Two joints of a robot arm are belt driven, each by a motor that must slide to tension its belt. This part carries the motor on the casting. We need 1600 a year.

Take the motor shaft as datum, with x toward the driven joint. The motor has a 60 mm square flange, a Ø50 pilot 3 mm high and four M4 threads on Ø70, at 45°. It hangs through a 66 by 63 mm window in the casting. The casting's flat face has three M4 threads at (−38, 0), (41, 25) and (41, −25). The motor needs 1.5 mm of travel each way along x.

Peak belt pull is about 180 N. Stay within x −48 to 54 and y ±38, travel excluded. The place is dry and under a cover.

Everything lies in one plane, so this is a flat blank: S235 sheet, laser cut, tumbled and zinc plated. No milling is needed, because the pilot hole is cut with the outline.

The sheet is 4 mm thick, so the motor's 3 mm pilot stays inside it. The pilot hole is Ø50.4, and the motor's screws pass through Ø4.5.

Three slots, 4.5 mm wide, have centres 3 mm apart at their ends. That gives the 1.5 mm of travel each way, and all of them run along x so that the belt stays square to its pulleys.

The outline wraps the screws: R8 at the four corners and R6.5 round the single slot behind. That slot keeps 2.75 mm of metal at its end. The plate reaches from x −44.5 to 49 and is 66 mm wide, so it bridges the window on all sides where it is screwed down.

The part in CadQuery (millimetres):

```python
"""Motor plate."""

from math import acos, atan2, cos, degrees, dist, radians, sin
import cadquery as cq


def polar(radius, angle, centre=(0, 0)):
    return centre[0] + radius * cos(radians(angle)), centre[1] + radius * sin(radians(angle))


def bolt_circle(diameter, count, first=0):
    return [polar(diameter / 2, first + 360 * k / count) for k in range(count)]


CLEARANCE = {3: 3.4, 4: 4.5, 5: 5.5, 6: 6.6, 10: 11}
MOTORS = {400: (60, 76, 65, 25, 18, 50, 14, 24.5, 70, 4), 200: (60, 76, 49, 25, 18, 50, 14, 24.5, 70, 4),  # the standard flange of the 60 frame
          100: (38, 50, 56, 16, 12, 30, 8, 17, 45, 3), 50: (38, 50, 40, 11, 13, 30, 8, 17, 45, 3)}  # and of the 38 frame
LARGE_MOTOR_HOLES = bolt_circle(MOTORS[400][8], 4, 45)
MOTOR_PLATE = [(-38, 0, 6.5), (-25, -25, 8), (41, -25, 8), (41, 25, 8), (-25, 25, 8)]
MOTOR_PLATE_HOLES, PLATE_THICKNESS, SLOT_TRAVEL = [(-38, 0), (41, 25), (41, -25)], 4, 3


def arcs_of(outline):
    """Each arc of an outline as (centre, radius, first angle, last angle)."""
    normals = [degrees(atan2(b[1] - a[1], b[0] - a[0]) - acos((a[2] - b[2]) / dist(a[:2], b[:2])))
               for a, b in zip(outline, outline[1:] + outline[:1])]
    return [((x, y), r, first, first + (last - first) % 360)
            for (x, y, r), first, last in zip(outline, normals[-1:] + normals, normals)]


def profile(outline):
    ends = [[polar(r, angle, centre) for angle in (first, (first + last) / 2, last)]
            for centre, r, first, last in arcs_of(outline)]
    start, middle, end = ends[0]
    sketch = cq.Workplane("XY").moveTo(*start).threePointArc(middle, end)
    for start, middle, end in ends[1:]:
        sketch = sketch.lineTo(*start).threePointArc(middle, end)
    return sketch.close()


result = (
    profile(MOTOR_PLATE)
    .extrude(PLATE_THICKNESS)
    .faces(">Z")
    .workplane(origin=(0, 0, 0))
    .hole(MOTORS[400][5] + 0.4)
    .pushPoints(LARGE_MOTOR_HOLES)
    .hole(CLEARANCE[4])
    .pushPoints(MOTOR_PLATE_HOLES)
    .slot2D(SLOT_TRAVEL + CLEARANCE[4], CLEARANCE[4])
    .cutThruAll()
)
```
